- Joins the floor plate of an instrument to one side plate, in the corner between them.
- Datum: distances back from the foot of the case's front.
- Floor plate, 5 mm thick, under the rail: M3 clearance holes at 40, 130 and 220 mm, 5 mm in from the side plate.
- Side plate, 4 mm thick: M3 clearance holes at 70 and 190 mm, 5 mm above the floor.
- Cable mounts sit on top: one side of the machine needs M3 at 105 and 155 mm, the other at 105 mm.
- Crossbars leave it the length from 21 to 239 mm.
- Load: the machine, 7 kg at most, lifted by its side plates: 35 N on each rail.
- 200 a year; dry, inside the case.

Square bar, 10 × 10 mm, puts both rows of screws on its centrelines, since each lies 5 mm from the corner. The load is no test for it: 35 N shared by two side screws is about 17 N each. So I choose 6063-T6 for easy sawing and tapping, and leave it bare.

The length is 210 mm, from 25 to 235 mm, which stays 4 mm clear of the crossbars at either end.

All seven holes are M3 and go right through. The five upright ones lie at 0, ±25 and ±90 mm from the middle, the two sideways ones at ±60 mm, so none cross. The pattern is the same from either end and either face. One rail therefore fits left or right, either end first, so long as the row of five holes stands upright, and the side that needs only one cable mount leaves a thread empty.

The model, in build123d:

```python
"""Base rail. The origin is the middle of the bar, 130 mm back from the foot of the case's front; y runs back, z up."""

from build123d import *

RAIL = 10
RAIL_SIDE_SCREWS = (-60, 60)
BASE_RAIL_Y, BASE_RAIL_L, BASE_SCREW_Y = 130, 210, (40, 130, 220)
RAIL_TIE_Y = (105, 155)
BASE_RAIL_TAPS = [y - BASE_RAIL_Y for y in BASE_SCREW_Y + RAIL_TIE_Y]
length = BASE_RAIL_L
upright_holes = BASE_RAIL_TAPS

with BuildPart() as rail:
    Box(RAIL, length, RAIL)
    with Locations(*[(0, y) for y in upright_holes]):
        Hole(3 / 2)
    with Locations(*[Pos(0, y) * Rot(0, 90, 0) for y in RAIL_SIDE_SCREWS]):
        Hole(3 / 2)

result = rail.part
```
